On top of a site control box, an open tray stows 2.75 m of 15 mm mains cable with its plug, up to 68 mm thick. The hinged lid may ride on the plug.

Datum: the middle of the tray's underside; x right, y back, z up.
- It is welded on a roof of 416 x 200 mm. The stand's top is 62 mm above that roof, and the tray must stay below it.
- Two lid hinges on the outside of the left wall: M5 screws at y ±49 and ±71, z 21. A stiffener behind the wall has the nuts.
- The lid's stay turns on a 10 mm bush in the rear wall at x -83, z 16.
- A 4 mm hinge rod for the door below drops through the floor at (-184, -94), and through a 5 mm hole in the roof. That hole opens ahead of the door's seal, where the box floor has drains.
- The cable comes up outside the right wall and in over its rim near the front, where the lid can press on it.
- Rain must run off outside the box.
- Annual need: 200.

I fold the tray from one piece of 1.21 mm DC01, four walls up from a floor of 416 x 200 mm. Walls of 54 mm hold several turns of cable and stay 8 mm below the stand's top.

The right wall's rim has a closed hem 8 mm deep. The mains cable lies across it under the lid, and a bare sheared edge 1.21 mm thick can cut the jacket; the hem is 2.42 mm thick and round on top. It is folded inward so that the lid still shuts, and the wall stays at 54 mm.

The lid presses on the same cable from above with the lower edge of its right flange, which is sheared too. I ask the lid's designer for a closed hem on that flange, 6 mm deep and folded outward, as the lid has only 0.8 mm of play to this wall. Until it has one, the lid can still cut the jacket.

Drainage comes from the folds. Each wall stops 2.4 mm short of the corner, so all four corners stay open and water leaves there, outside the box. Welding them shut would only mean drilling drains afterwards. Some rain also gets through the 0.5 mm gap round the hinge rod; it falls ahead of the door's seal and leaves by the drains in the box floor.

The left wall has four 5.5 mm holes for the hinge screws; the stiffener takes their load, so the wall needn't be thicker. The stay's hole is 10.4 mm and lets the bush turn. The rod's hole in the floor is 5 mm and is drilled after folding, so that it lines up with the door's hinge rather than with the flat blank.

The part in CadQuery (millimetres):

```python
"""Cable tray."""

import cadquery as cq

CLEAR = {3: 3.4, 4: 4.5, 5: 5.5, 6: 6.6, 8: 9, 10: 11}  # clearance holes by thread
SHEET = 1.21
BOX_W = 416
BOX_D = 200
TRAY_H = 54
HEM = 8  # depth of the closed hem on the right wall's rim
DOOR_W = 382
PIVOT_IN = 7
PIVOT_DEPTH = 6
PIVOT_WAY = 5
HINGE_D = 10
HINGE_SPAN = 120
LEAF_DROP = 28
LEAF_HOLES = 22
STAY_ROOT = (130, 33)
BUSH_D = 10
STAY_PLAY = 0.4
UP = (True, True, False)
SIDES = (-1, 1)


def channel(width, length, depth, sheet):
    """Bent sheet: a U across the x axis, open toward +z, with an inside radius of one thickness."""
    outer = cq.Workplane("XY").box(width, length, depth, centered=UP).edges("|Y and <Z").fillet(2 * sheet)
    inner = (
        cq.Workplane("XY", origin=(0, 0, sheet))
        .box(width - 2 * sheet, length, depth, centered=UP)
        .edges("|Y and <Z")
        .fillet(sheet)
    )
    return outer.cut(inner)


def pan(length, width, depth, sheet):
    """Sheet on z = 0 with four flanges folded up."""
    ends = channel(length, width - 4 * sheet, depth, sheet)
    sides = channel(width, length - 4 * sheet, depth, sheet).rotate((0, 0, 0), (0, 0, 1), 90)
    return ends.union(sides)


PIVOT_X = PIVOT_IN - DOOR_W / 2
TRAY_HOLE = (PIVOT_X, PIVOT_DEPTH - BOX_D / 2)
HINGE_SCREW_SPOTS = [(side * HINGE_SPAN / 2 + hole * LEAF_HOLES / 2, TRAY_H - HINGE_D / 2 - LEAF_DROP) for side in SIDES for hole in SIDES]

pivot_hole = cq.Workplane("XY").moveTo(*TRAY_HOLE).circle(PIVOT_WAY / 2).extrude(SHEET)  # for the hinge rod
hinge_holes = (
    cq.Workplane("YZ", origin=(-BOX_W / 2, 0, 0))
    .pushPoints(HINGE_SCREW_SPOTS)
    .circle(CLEAR[5] / 2)
    .extrude(SHEET)
)
stay_hole = (
    cq.Workplane("XZ", origin=(0, BOX_D / 2, 0))
    .moveTo(STAY_ROOT[0] - (BOX_W + HINGE_D) / 2, TRAY_H - HINGE_D / 2 - STAY_ROOT[1])
    .circle((BUSH_D + STAY_PLAY) / 2)  # the lid's stay turns here
    .extrude(SHEET)
)

# The mains cable lies across the right wall's rim: a hem, folded inward, takes the place of the sheared edge
sheared_edge = cq.Workplane("XY", origin=((BOX_W - SHEET) / 2, 0, TRAY_H - SHEET)).box(SHEET, BOX_D, SHEET, centered=UP)
hem = (
    cq.Workplane("XZ", origin=(0, BOX_D / 2 - 2 * SHEET, 0))
    .moveTo(BOX_W / 2, TRAY_H - HEM)
    .lineTo(BOX_W / 2, TRAY_H - SHEET)
    .threePointArc((BOX_W / 2 - SHEET, TRAY_H), (BOX_W / 2 - 2 * SHEET, TRAY_H - SHEET))
    .lineTo(BOX_W / 2 - 2 * SHEET, TRAY_H - HEM)
    .close()
    .extrude(BOX_D - 4 * SHEET)
)

result = pan(BOX_W, BOX_D, TRAY_H, SHEET).cut(sheared_edge).union(hem).cut(pivot_hole).cut(hinge_holes).cut(stay_hole)
```
